Under each motor of a drone sits a tray with its speed controller. This part closes the tray and carries the motor. Datum: rotor axis, z = 0 at the arm's axis, x outward.

- Tray rim: z = 41, x = -86 to 48, y = ±32, corners 8 mm; M4 screws from below at (±18, ±37).
- Capacitors: 18 mm across, 36 mm long in y, centred at x = -70, z = 43.
- Stator carrier: underside z = 46.5, 59 mm across, centred by a 28 mm bore; three M4 screws from below on a 42 mm circle, the first at +x; nine 9 mm vents between them need air.
- Shaft end: 12 mm, down to z = 45, with a circlip.
- Phase leads: a rubber plug for a 24 (y) x 10 mm slot at x = -39, top z = 50.
- Rotor: 104 mm across, from z = 53 up.
- 265 N lift, 11.5 N m.
- Rain and hosing must drain. 3,000 a year.

Lid, motor seat, air inlets and cable passage in one piece, 3,000 times a year, is work for die casting. A380 fills thin walls and carries the motor's heat away. The die parts at the underside, and walls have about 1° of draft.

The lid is 2.5 mm thick. The carrier stands 3 mm above its floor on a ring with three spokes, so air reaches the vents. A 27.9 mm pilot centres it, hollowed to 24 mm for shaft and circlip.

A skirt of 104.5 mm rises to z = 52, 1 mm under the rotor, and keeps debris out. Seven openings in it, 14 mm wide, go down to the floor: they let air in and water out.

The slot for the leads runs up through a chimney 6.5 mm high, so water on the floor doesn't reach it. A hump with 2 mm walls clears the capacitors by 2 mm and the rotor by 4 mm. Only the four lid screws' holes are drilled and tapped; the others are cast.

The part in CadQuery (millimetres):

```python
"""Motor base. The tray's lid, with the motor's skirt and a hump over the controller's capacitors."""

import cadquery as cq

DRAFT = 1
CLEAR = {3: 3.4, 4: 4.5, 5: 5.5, 6: 6.1}  # clearance holes
TRAY_X = (-86, 48)
TRAY_W = 64
TRAY_Z = (21, 41)
LID_SCREWS = [(x, y) for x in (-18, 18) for y in (-37, 37)]
PHASE_X = -39
PHASE_HOLE = (24, 10)
CHIMNEY_Z = 50
LID_T, SKIRT_Z, HUMP_X, HUMP_W, HUMP_Z = 2.5, 52, (-84, -56), 48, 56
MOTOR_D = 104
BASE_FLOOR, CARRIER_LIFT = TRAY_Z[1] + LID_T, 3  # the cooling air passes under the carrier to its vents
CARRIER_Z, CARRIER_D, CARRIER_CIRCLE, CARRIER_VENT = (BASE_FLOOR + CARRIER_LIFT, 78), 59, 42, 9
BEARING_D = 28


def level(z, x=0):
    return cq.Workplane("XY", origin=(x, 0, z))


def pad(x0, x1, width, z, radius):
    sketch = cq.Sketch().rect(x1 - x0, width).vertices().fillet(radius)
    return level(z, (x0 + x1) / 2).placeSketch(sketch)


def hump(wall=0):
    return pad(HUMP_X[0] + wall, HUMP_X[1] - wall, HUMP_W - 2 * wall, TRAY_Z[1], 6 - wall)


def phase_slot(z, wall=0):
    return level(z, PHASE_X).slot2D(PHASE_HOLE[0] + 2 * wall, PHASE_HOLE[1] + 2 * wall, 90)


drilled = True

foot, floor, seat = TRAY_Z[1], BASE_FLOOR, CARRIER_Z[0]

base = hump().extrude(HUMP_Z - foot, taper=3).faces(">Z").edges().fillet(2)
base = base.union(pad(*TRAY_X, TRAY_W, foot, 8).extrude(LID_T, taper=DRAFT))
base = base.union(level(foot).circle((MOTOR_D + 0.5) / 2).extrude(SKIRT_Z - foot, taper=DRAFT))
base = base.cut(level(SKIRT_Z).circle((MOTOR_D - 4) / 2).extrude(floor - SKIRT_Z, taper=DRAFT))

# air inlets, which drain the floor
inlet = level(SKIRT_Z, MOTOR_D / 2 - 1.5).rect(7, 14).extrude(floor - SKIRT_Z, taper=5)
for angle in (0, 30, 90, 150, 210, 270, 330):
    base = base.cut(inlet.rotate((0, 0, 0), (0, 0, 1), angle))

base = base.union(level(floor).pushPoints(LID_SCREWS).circle(9 / 2).extrude(6, taper=DRAFT))
base = base.union(phase_slot(floor, 2).extrude(CHIMNEY_Z - floor, taper=DRAFT))  # chimney of the phase leads

# seat of the stator carrier: a ring with three spokes
base = base.union(level(floor).circle((CARRIER_CIRCLE - CARRIER_VENT) / 2).extrude(CARRIER_LIFT, taper=DRAFT))
spoke = pad(BEARING_D / 2 - 2, CARRIER_D / 2, 10, floor, 2).extrude(CARRIER_LIFT, taper=DRAFT)
for angle in (0, 120, 240):
    base = base.union(spoke.rotate((0, 0, 0), (0, 0, 1), angle))
base = base.union(level(seat).circle((BEARING_D - 0.1) / 2).extrude(2, taper=DRAFT))  # its pilot
base = base.cut(level(seat + 2).circle((BEARING_D - 4) / 2).extrude(floor - seat - 2, taper=DRAFT))

base = base.cut(hump(2).extrude(HUMP_Z - foot - 2, taper=3))
base = base.cut(
    level(foot).polarArray(CARRIER_CIRCLE / 2, 0, 360, 3).circle(CLEAR[4] / 2).extrude(seat - foot, taper=-DRAFT)
)
base = base.cut(phase_slot(CHIMNEY_Z).extrude(foot - CHIMNEY_Z, taper=DRAFT))
if drilled:
    base = base.cut(level(foot).pushPoints(LID_SCREWS).circle(4 / 2).extrude(10))

result = base
```
